- Joins the plus pole of one AAA cell to the minus spring of its neighbour, at the end of a plastic cell tray.
- Cell axes: 10.8 mm apart and 5.2 mm above the tray's floor.
- Plus pole 3.7 mm across; the spring, 5.5 mm across, is soldered to the link.
- It stands against the tray's end wall, with 0.3 to 0.35 mm of room for its thickness.
- Midway between the cells the floor has a slot, 3 x 0.35 mm, and is 0.9 mm thick. Behind it is a recess 3.2 wide and 2.4 long.
- At one end of the tray a rib on the floor, 1.3 mm high, runs up to the end wall. It starts 3.55 mm beyond the spring's axis.
- Carries up to 1.2 A and about 3 N from the spring.
- It must stay in place while cells are changed. 400,000 a year.

A flat plate does the whole job, so it is blanked from 0.3 mm brass strip, which solders well, and nickel-plated for the contact with the cell.

It is 17.6 mm wide and so reaches 3.4 mm past each cell axis. That covers the spring's 2.75 mm radius with 0.65 mm of room for solder, and clears the rib on the tray's floor by 0.15 mm. A plate 18 mm wide would overlap the rib by 0.05 mm. It stands on the tray's floor and rises 8.7 mm, 3.5 above the cell axes. Its free corners are rounded by 0.3 mm.

A 2.9 mm tab passes through the slot and is folded over behind, with an inner radius of 0.2 mm and a 1.4 mm leg. The folded tab lies within the 2.4 mm recess and holds the plate without a rivet or glue. The tab has 0.1 mm of play in the slot's width; if it were just as wide as the slot, with the usual tolerances many would bind.

The current is no burden: 10.8 mm of brass with a section of 0.3 x 8.7 mm has about 0.26 milliohm, so 1.2 A loses 0.3 mV.

CAD program (CadQuery, mm):

```python
"""Cell link.

The origin is midway between the cell axes, on the face toward the cells; +y points down to the floor of the tray, here called the carrier.
"""

import math
import cadquery as cq

CELL_Y = 18.2
STRIP = 0.3
LINK, LINK_TAB, LINK_BEND, LINK_FOLD = (17.6, 7), 2.9, 0.2, 1.4
CARRIER_Y = (13, 24.6)
CARRIER_WALL = 1.2


def link_corners(folded):
    """The plate stands on the carrier's floor; its tab goes through, and is folded over behind."""
    floor = CARRIER_Y[1] - CARRIER_WALL - CELL_Y
    tip = floor + CARRIER_WALL - STRIP - LINK_BEND + 0.07 + (0 if folded else math.pi / 2 * (LINK_BEND + STRIP / 2) + LINK_FOLD)
    half = [(LINK[0] / 2, -LINK[1] / 2), (LINK[0] / 2, floor), (LINK_TAB / 2, floor), (LINK_TAB / 2, tip)]
    return [*half, *[(-x, y) for x, y in half[::-1]]]


folded = True

root = link_corners(True)[3][1]
link = (
    cq.Workplane("XY")
    .polyline(link_corners(folded))
    .close()
    .extrude(STRIP)
    .edges("|Z")
    .edges("<X or >X")
    .fillet(0.3)
)
if folded:
    outer = LINK_BEND + STRIP
    diagonal = math.sqrt(0.5)
    fold = (
        cq.Workplane("YZ")
        .moveTo(root, STRIP)
        .threePointArc((root + outer * diagonal, outer * diagonal - LINK_BEND), (root + outer, -LINK_BEND))
        .lineTo(root + outer, -LINK_BEND - LINK_FOLD)
        .lineTo(root + LINK_BEND, -LINK_BEND - LINK_FOLD)
        .lineTo(root + LINK_BEND, -LINK_BEND)
        .threePointArc((root + LINK_BEND * diagonal, LINK_BEND * diagonal - LINK_BEND), (root, 0))
        .close()
        .extrude(LINK_TAB / 2, both=True)
    )
    link = link.union(fold)

result = link
```
